A pipetting robot drops used tips and empties liquid here. Measure from the middle of its foot on the deck: x right, y back, z up.

- Fixing points: M4 threads under the deck's holes at (0, ±63).
- Tips, 90 mm long and 8 mm wide, come down at x = 36, move left and are released at z = 155, x = 24, y = 6.5 and 33.5. They must fall through a 61 mm deck hole at (-15, 19), and wider ones below it in pan and worktop, and be led to z = -188.
- A steel stripper plate lies on top at z = 155, from x = 8 to 50, with screw holes at (38, -5) and (38, 45). Two tips together pull it up with 46 N at x = 24.
- Liquid arrives from two tips, at y = -48.5 and -21.5. At least 400 ml must fit if the drain pump fails. The drain hose, 4 mm bore, comes from the left.
- Labware begins at x = 55.
- It must come off upward for washing.
- 25 a year.

Well, funnel, spout and hose barb in one piece leave no joints to leak. No simple mould releases that shape, and 25 a year wouldn't repay one. I print it in PA12 powder and seal it with epoxy paint.

The body is 100 x 110 x 155 mm with 3 mm walls. A partition keeps a front well of about 94 x 35 x 152 mm, or 500 ml. Its 3 mm drain bore starts 1.5 mm above the floor, so about 5 ml stay behind.

Behind it, a funnel 58 mm high leans 38 degrees from upright. A released tip ends at z = 65, still above it. The spout is 60 mm outside and 56 mm inside, and lifts out through the deck with the rest. Jamming of tips needs a test.

The stripper pries about its edge at x = 50, so its screws share 46 x 26 / 12 = 100 N. Two bosses 16 mm high give them 11 mm pilot holes. Ears at the foot take the deck screws.

The model, in build123d:

```python
"""Waste station."""

import math
from collections import namedtuple
from functools import cache
from build123d import *

TABLE_Z = 815
DECK_Z = 1003
WASTE = (100, 110, 155)
CHUTE, CHUTE_D, FUNNEL_H, FUNNEL_SLOPE = (-15, 19), 60, 58, 38  # the spout's middle and outside diameter, the funnel's height, and its lean from upright in degrees
UP = (0, 0, 1)
DOWN = (0, 0, -1)
RIGHT = (1, 0, 0)
LEFT = (-1, 0, 0)
ON_FLOOR = (Align.CENTER, Align.CENTER, Align.MIN)
CUT = Mode.SUBTRACT
CLEARANCE = {2.5: 2.9, 3: 3.4, 4: 4.5, 5: 5.5, 6: 6.6, 8: 9}
HEAD_ROOM = {2.5: 5, 3: 6.5, 4: 8, 5: 10, 6: 11, 8: 14}
DRILL_POINT = 0.3  # of the diameter, at 118 degrees
Bore = namedtuple("Bore", "at along d depth blind tap tap_depth seat seat_depth sink ream", defaults=(False, 0, 0, 0, 0, 0, False))


def plain(at, along, d, depth, blind=False):
    return Bore(at, along, d, depth, blind)


def cleared(at, along, m, depth, seat_depth=0):
    """A clearance hole, counterbored if a depth is given for the head."""
    return Bore(at, along, CLEARANCE[m], depth, seat=HEAD_ROOM[m] * bool(seat_depth), seat_depth=seat_depth)


def place(at, z=UP, x=None):
    return Location(Plane(origin=at, z_dir=z, x_dir=x) if x else Plane(origin=at, z_dir=z))


def drill(bores):
    """Cuts the holes from the piece that is being built."""
    cutters = []
    for b in bores:
        r = b.d / 2
        mouth = [(r, 0)]
        if b.tap:
            mouth = [(b.tap / 2, 0), (b.tap / 2, b.tap_depth), (r, b.tap_depth)]
        elif b.seat:
            mouth = [(b.seat / 2, 0), (b.seat / 2, b.seat_depth), (r, b.seat_depth)]
        if b.sink:
            mouth[:1] = [(b.sink / 2, 0), (mouth[0][0], b.sink / 2 - mouth[0][0])]
        end = [(r, b.depth)] if mouth[-1][1] < b.depth else []
        outline = [(0, 0), *(mouth if end else mouth[:-1]), *end, (0, b.depth + DRILL_POINT * b.d * b.blind)]
        section = Face(Wire.make_polygon([(radius, 0, z) for radius, z in outline]))
        cutters.append(Solid.revolve(section, 360, Axis.Z).moved(place(b.at, b.along)))
    add(cutters, mode=CUT)


def block(xs, ys, zs, mode=Mode.ADD):
    with Locations((sum(xs) / 2, sum(ys) / 2, sum(zs) / 2)):
        Box(abs(xs[1] - xs[0]), abs(ys[1] - ys[0]), abs(zs[1] - zs[0]), mode=mode)


def rod(d, at, along, length, mode=Mode.ADD):
    with Locations(place(at, along)):
        Cylinder(d / 2, length, align=ON_FLOOR, mode=mode)


def both(size):
    return (-size / 2, size / 2)


def plate(length, width, thickness, corner, bores=(), at=(0, 0)):
    """A plate on z = 0 with round corners and its holes."""
    with BuildPart() as piece:
        with BuildSketch():
            with Locations(at):
                RectangleRounded(length, width, corner)
        extrude(amount=thickness)
        if bores:
            drill(bores)
    return piece.part


TAPPING_PILOT = 2.8
WASTE_EAR = (16, 20, 4)
WASTE_SCREWS = [cleared((0, y, WASTE_EAR[2]), DOWN, 4, WASTE_EAR[2]) for y in both(WASTE[1] + 16)]


def vessel(length, width, height, wall, corner, taper=0):
    """Open at the top, where it has these sizes."""
    with BuildPart() as piece:
        for inset, mode in ((0, Mode.ADD), (wall, CUT)):
            with BuildSketch(Plane.XY.offset(height)):
                RectangleRounded(length - 2 * inset, width - 2 * inset, corner - inset)
            extrude(amount=inset - height, taper=taper, mode=mode)
    return piece.part


WASTE_WALL, WASTE_SPLIT = 3, -14
WASTE_BOSSES = [(38, -5), (38, 45)]
DRAIN_AT, DRAIN_BARB = (-WASTE[0] / 2, -35, 6), 5  # for hose 7 x 4


@cache
def make_waste_station():
    """A well for liquid in front. Behind it a funnel takes the used tips into a spout through deck and worktop. It comes off from above for washing."""
    length, width, high = WASTE
    spout = DECK_Z - TABLE_Z
    with BuildPart() as funnel:
        add(plate(length - 2 * WASTE_WALL, width - 2 * WASTE_WALL, FUNNEL_H, 10 - WASTE_WALL))
        block(both(length), (-width, WASTE_SPLIT), (0, FUNNEL_H), CUT)
        with Locations((*CHUTE, 0)):
            Cone(CHUTE_D / 2 - 2, CHUTE_D / 2 - 2 + FUNNEL_H * math.tan(math.radians(FUNNEL_SLOPE)), FUNNEL_H, align=ON_FLOOR, mode=Mode.INTERSECT)
    with BuildPart() as station:
        add(plate(length, width, FUNNEL_H, 10))
        block(both(length), (-width, WASTE_SPLIT), (0, FUNNEL_H), CUT)
        add(vessel(length, width, high, WASTE_WALL, 10))
        block(both(length - 2), (WASTE_SPLIT - WASTE_WALL, WASTE_SPLIT), (0, high))
        with BuildSketch():
            with Locations(*[b.at[:2] for b in WASTE_SCREWS]):
                RectangleRounded(*WASTE_EAR[:2], 3)
        extrude(amount=WASTE_EAR[2])
        rod(CHUTE_D, (*CHUTE, 0), DOWN, spout)
        rod(CHUTE_D - 4, (*CHUTE, 0), DOWN, spout, CUT)
        add(funnel.part, mode=CUT)
        for x, y in WASTE_BOSSES:
            block((x - 5, length / 2 - 2), (y - 5, y + 5), (high - 16, high))
        rod(DRAIN_BARB, (DRAIN_AT[0] + 1, *DRAIN_AT[1:]), LEFT, 11)
        drill([plain((DRAIN_AT[0] - 10, *DRAIN_AT[1:]), RIGHT, 3, 14), *WASTE_SCREWS, *[plain((x, y, high), DOWN, TAPPING_PILOT, 11) for x, y in WASTE_BOSSES]])
    return station.part


result = make_waste_station()
```
